We need the shaft for the free-running wheel of a trolley that rolls on an overhead greenhouse pipe. Measure from the wheel's middle plane, positive towards the frame. The wheel hub is 56 long with a 20 H7 bore and a 6 mm keyway. A 25 mm spacer sleeve fills the room from the hub to the first bearing. Two 6204 bearings (20 × 47 × 14) sit at 53 to 67 and 83 to 97 in a fixed housing, and a closed cap leaves room up to 100. A 32 mm washer with a 9 mm hole closes the hub's outer face and has to clamp hub, spacer and first bearing together. Worst case, the wheel carries 630 N at its middle plane, at 120 rpm. Warm, damp air with dripping condensation. 40 a year.

The wheel is overhung, so bending at the first bearing decides: 630 N × 60 mm = 38 N m, which on 20 mm diameter is 48 MPa. Stainless 303 carries that easily, resists the damp and turns well.

- A 26 mm collar fills the 16 mm between the bearings and gives each inner ring a shoulder.
- The seats are 20.01 mm for a light press. The wheel's end is 19.96, so the first bearing, spacer and hub slide on without scraping.
- The shaft starts 0.5 mm inside the hub's face, so the washer presses on the hub and not on the shaft.
- The end is tapped M8, 18 deep.
- A 6 × 32 keyway, 3.5 deep, stops the hub creeping round and working the screw loose. It leaves 2.5 mm of metal over the thread.
- The far end stops at 98, 2 mm short of the cap.

It is turned from both ends, then the keyway is milled.

The model, in build123d:

```python
"""Idler shaft."""

import math
from build123d import *

COARSE = {3: 0.5, 4: 0.7, 6: 1, 8: 1.25}
SEAT_GRIP = 0.01
WHEEL_W = 56
AXLE = 20
AXLE_BEARING_W = 14
AXLE_BEARINGS = (53, 83)
AXLE_COLLAR = 26
AXLE_TAP = 18
AXLE_DRILL = 22
WHEEL_KEY = (6, 32, 3.5, 2.8, 0)
X = Vector(1, 0, 0)
Z = Vector(0, 0, 1)
CUT = Mode.SUBTRACT


def tan(degrees):
    return math.tan(math.radians(degrees))


def turned(*corners):
    """Half section of a turned piece from (radius, z) corners; a third figure chamfers that corner."""
    points = []
    for k, corner in enumerate(corners):
        here = Vector(corner[:2])
        for other in (corners[k - 1], corners[(k + 1) % len(corners)]) if len(corner) == 3 else ():
            points.append(here + (Vector(other[:2]) - here).normalized() * corner[2])
        points += [here] * (len(corner) == 2)
    with BuildSketch(Plane.XZ) as sketch:
        with BuildLine():
            Polyline(*points, close=True)
        make_face()
    return sketch.sketch


def drill_point(d):
    """Depth of a 118 degree drill's cone."""
    return d / 2 / tan(59)


def keyway(d, key):
    width, length, depth, _, z = key
    with BuildSketch(Plane((d / 2 - depth, 0, z), Z, X)) as sketch:
        SlotOverall(length, width)
    return sketch.sketch


AXLE_START, AXLE_SHOULDER = 0.5 - WHEEL_W / 2, AXLE_BEARINGS[1] + AXLE_BEARING_W + 1  # the shaft ends inside the hub, so that the washer clamps


def axle(*tail):
    """A wheel's shaft as far as the back of its second bearing, then the tail."""
    r, seat, (first, second), core = AXLE / 2 - 0.02, (AXLE + SEAT_GRIP) / 2, AXLE_BEARINGS, (8 - COARSE[8] + 0.05) / 2
    tap = [(0, AXLE_START + AXLE_DRILL + drill_point(2 * core)), (core, AXLE_START + AXLE_DRILL), (core, AXLE_START + AXLE_TAP), (4, AXLE_START + AXLE_TAP), (4, AXLE_START)]  # tapped M8
    with BuildPart() as shaft:
        revolve(turned(*tap, (r, AXLE_START, 1), (r, first - 1.5), (seat, first - 1), (seat, first + AXLE_BEARING_W), (AXLE_COLLAR / 2, first + AXLE_BEARING_W, 0.5),
                       (AXLE_COLLAR / 2, second, 0.5), (seat, second), (seat, AXLE_SHOULDER, 1), *tail), Axis.Z)
        extrude(keyway(AXLE, WHEEL_KEY), WHEEL_KEY[0], mode=CUT)
    return shaft.part


result = axle((0, AXLE_SHOULDER))
```
